Close the open end of a drone's landing runner, a tube of 16 mm outside and 14 mm bore, so that dirt stays out and the end is easy to see in grass. A foam foot with a 15.6 mm bore is pulled on over the end and finishes 3 mm beyond the tube. For repairs the runner is drawn out through a 16.2 mm bore with this piece still in it. There is no load beyond knocks and the pull of the foam. Each craft has four ends, which makes 400 pieces a year.

The head has to pass everything that slides over the tube. At 15.5 mm it goes through both the foam's 15.6 mm bore and the 16.2 mm repair bore, yet still covers the tube's 14 mm opening. It is 3 mm thick, so it ends flush with the foam.

The shank is 13.6 mm across and 10 mm long, which leaves 0.2 mm all round for adhesive. A short taper at its tip finds the bore and keeps the glue from being scraped off.

The piece is round throughout, so it is turned from 6061 bar. Anodising it red gives a colour that knocks don't chip off as they would paint. The head's outer edge is broken by 0.4 mm.

CAD program (FreeCAD, mm):

```python
"""Skid plug."""

import FreeCAD as App
import Part
from FreeCAD import Vector

GLUE_GAP = 0.2
SKID_D = 16
SKID_WALL = 1
FOAM_BORE = 15.6
PLUG_HEAD, PLUG_SHANK = 3, 10


def outline(points):
    """A closed face in the XZ plane through (x, z) points."""
    corners = [Vector(x, 0, z) for x, z in points]
    return Part.Face(Part.makePolygon([*corners, corners[0]]))


PLUG_R = SKID_D / 2 - SKID_WALL - GLUE_GAP
PLUG_HEAD_R = FOAM_BORE / 2 - 0.05

plug = outline([
    (0, -PLUG_SHANK),
    (PLUG_R - 0.6, -PLUG_SHANK),
    (PLUG_R, 1.5 - PLUG_SHANK),
    (PLUG_R, 0),
    (PLUG_HEAD_R, 0),
    (PLUG_HEAD_R, PLUG_HEAD - 0.4),
    (PLUG_HEAD_R - 0.4, PLUG_HEAD),
    (0, PLUG_HEAD),
]).revolve(Vector(0, 0, 0), Vector(0, 0, 1), 360)

result = plug
Part.show(result)
```
